- Two of these hang under a robot's turning turret. At each end of the swing, one of them runs into a polyurethane pad on the fixed base.
- Datum: the turret rim's underside. Each dog has a 16 mm bore there, 8 deep, with an M8 thread behind it, at 183 mm radius.
- The two bores are 30 mm apart. A 6 mm gauge must just fit between the dogs, to set the axis to zero.
- The pad's middle is 10 mm below the rim.
- Room: the base's drum reaches 167 mm radius; the next surface below is 17 mm under the rim at the pads, and over 100 mm under it once the dogs are swung clear of the base's connector box.
- Force: 6.7 kN sideways, from 1,225 N m.
- After a crash it is replaced from outside with a hex key.
- 800 a year, in a dusty welding shop.

The gauge settles the diameter: 30 − 6 = 24 mm, and no more. The dogs' 0.06 mm of play in their bores can close the gap to 5.94 mm, so their screws are tightened with the gauge between them. A round dog also needs no clocking, so it is turned from bar in two chuckings.

A 15.94 mm spigot, 7.5 mm long, takes the shear in the turret's bore, and the screw only clamps. Round the 9 mm screw hole the spigot has 136 mm² of steel: 6,700/136 = 49 MPa.

The push acts no more than 10 mm below the rim, and the bore holds the spigot about 4 mm above it, so the dog is tipped with up to 6.7 × 14 = 94 N m. An M8 clamped at about 25 kN on a 24 mm seat resists some 300 N m.

The body is 14 mm high, which leaves 3 mm below it. The screw's head is sunk 8 mm, flush with the end. The lower edge is rounded to 4 mm.

Mild steel is the right choice here: in a crash it bends rather than snaps, and a new one is cheap.

The part in build123d (millimetres):

```python
"""J1 stop dog. Its spigot sits in the turret's rim. The gap between the two dogs guides the zero gauge into the base.
Drawn upside down: z = 0 is the rim's underside, and z points down."""

import math
from build123d import *

X, Y, Z = Vector(1, 0, 0), Vector(0, 1, 0), Vector(0, 0, 1)
LEAD_IN = 0.5
PLAY = 0.06
CLEAR = {3: 3.4, 4: 4.5, 5: 5.5, 6: 6.6, 8: 9, 10: 11, 12: 13.5, 16: 18}
DOG_D = 24
DOG_H = 14
DOG_ROUND = 4
DOG_SPIGOT = (16, 8)


def facing(at, way):
    across = Y if abs(way.X) > 0.9 else X
    return Plane(origin=at, x_dir=across - way * across.dot(way), z_dir=way)


def outline(points, plane=Plane.XY, radius=0):
    """A face through the points. Its corners take the radius, or the third number of their point."""
    turns = []
    for before, point, after in zip(points[-1:] + points[:-1], points, points[1:] + points[:1]):
        r, corner = point[2] if len(point) > 2 else radius, Vector(*point[:2])
        u, v = ((Vector(*p[:2]) - corner).normalized() for p in (before, after))
        half = math.acos(u.dot(v)) / 2
        turns.append([corner + u * (r / math.tan(half)), corner + (u + v).normalized() * (r / math.sin(half) - r), corner + v * (r / math.tan(half))] if r else [corner])
    edges = []
    for turn, following in zip(turns, turns[1:] + turns[:1]):
        if len(turn) > 1:
            edges.append(Edge.make_three_point_arc(*turn))
        if (following[0] - turn[-1]).length > 1e-6:
            edges.append(Edge.make_line(turn[-1], following[0]))
    return plane * Face(Wire(edges))


def spin(profile, at=Vector(), way=Z, mode=Mode.ADD):
    """Revolves (radius, height) points about way."""
    plane = facing(at, way)
    return revolve(outline(profile, Plane(at, plane.x_dir, -plane.y_dir)), Axis(at, way), mode=mode)


DOG_SUNK, DOG_PILOT_R, DOG_WEB, DOG_RECESS = DOG_SPIGOT[1] - 0.5, (DOG_SPIGOT[0] - PLAY) / 2, 13.5, 14  # the last two: under the screw's head, and round it
DOG_PROFILE = [(CLEAR[8] / 2, -DOG_SUNK), (DOG_PILOT_R - LEAD_IN, -DOG_SUNK), (DOG_PILOT_R, LEAD_IN - DOG_SUNK), (DOG_PILOT_R, 0), (DOG_D / 2 - LEAD_IN, 0), (DOG_D / 2, LEAD_IN), (DOG_D / 2, DOG_H, DOG_ROUND),
               (DOG_RECESS / 2, DOG_H), (DOG_RECESS / 2, DOG_WEB - DOG_SUNK), (CLEAR[8] / 2, DOG_WEB - DOG_SUNK)]

with BuildPart() as dog:
    spin(DOG_PROFILE)

result = dog.part
```
